Each wheel axle of a pipe crawler leaves the hull through a 7 mm cover, and this part carries the axle's outer bearing and its seal there. Take the cover's outer face as zero, outward positive. The cover has a 27 mm bore, opened to 29.6 mm for the first 0.8 mm to take a 27 x 1 O-ring, and four M3 threads on a 34 mm circle. The 15 mm axle needs its 15 x 24 x 5 bearing from -4 to +1 mm, held against outward thrust, and a 15 x 24 x 7 shaft seal outboard of it. The wheel's inner face turns at +15 mm. Radial load reaches 0.9 kN when a wheel jams. Inside is grease, outside sewage and grit. The yearly need is 800.

Bearing and seal must share the axle's line, so one round piece holds both and centres itself in the cover. I turn it from 6061-T6. The bearing pressure is only 900 / (24 x 5) = 7.5 MPa.

A spigot of 26.98 mm, 6 mm long, enters the 27 mm bore and closes the O-ring's recess. The bearing seat inside it is 23.99 mm, a light press. It ends at a lip 1 mm thick with a 20.5 mm bore, which stops the outer ring at +1 mm and clears the axle. On the other side of the lip a 24 mm seat 7.2 mm deep takes the seal. Spigot and seat are cut in one chucking, the seal's side from soft jaws on the spigot.

The flange is 42 mm across and 4 mm thick with four 3.4 mm holes. M3 cap heads sit on it 0.75 mm clear of the 27 mm barrel. The barrel ends at 9.2 mm, well short of the wheel.

The part in CadQuery (millimetres):

```python
"""Axle boss."""

import cadquery as cq

AXLE_D = 15
AXLE_BEARING = (AXLE_D, 24, 5)
AXLE_SEAT = AXLE_BEARING[1] - 0.01
BOSS_D = 42
BOSS_T = 4
BOSS_PCD = 34
CLEAR = {1.6: 1.8, 2: 2.4, 3: 3.4, 4: 4.5, 6: 6.6}

BOSS_LIP = (1, 2)
BOSS = [(12.3, -6), (13.19, -6), (13.49, -5.7), (13.49, 0), (BOSS_D / 2, 0), (BOSS_D / 2, BOSS_T - 0.8), (BOSS_D / 2 - 0.8, BOSS_T), (13.5, BOSS_T),
        (13.5, 8.9), (13.2, 9.2), (12.3, 9.2), (12, 8.9), (12, BOSS_LIP[1]), (10.25, BOSS_LIP[1]), (10.25, BOSS_LIP[0]), (AXLE_SEAT / 2, BOSS_LIP[0]), (AXLE_SEAT / 2, -5.7)]

result = (
    cq.Workplane("XZ")
    .polyline(BOSS)
    .close()
    .revolve(360, (0, 0, 0), (0, 1, 0))
    .copyWorkplane(cq.Workplane("XY", origin=(0, 0, BOSS_T)))
    .polarArray(BOSS_PCD / 2, 0, 360, 4)
    .hole(CLEAR[3], BOSS_T)
)
```
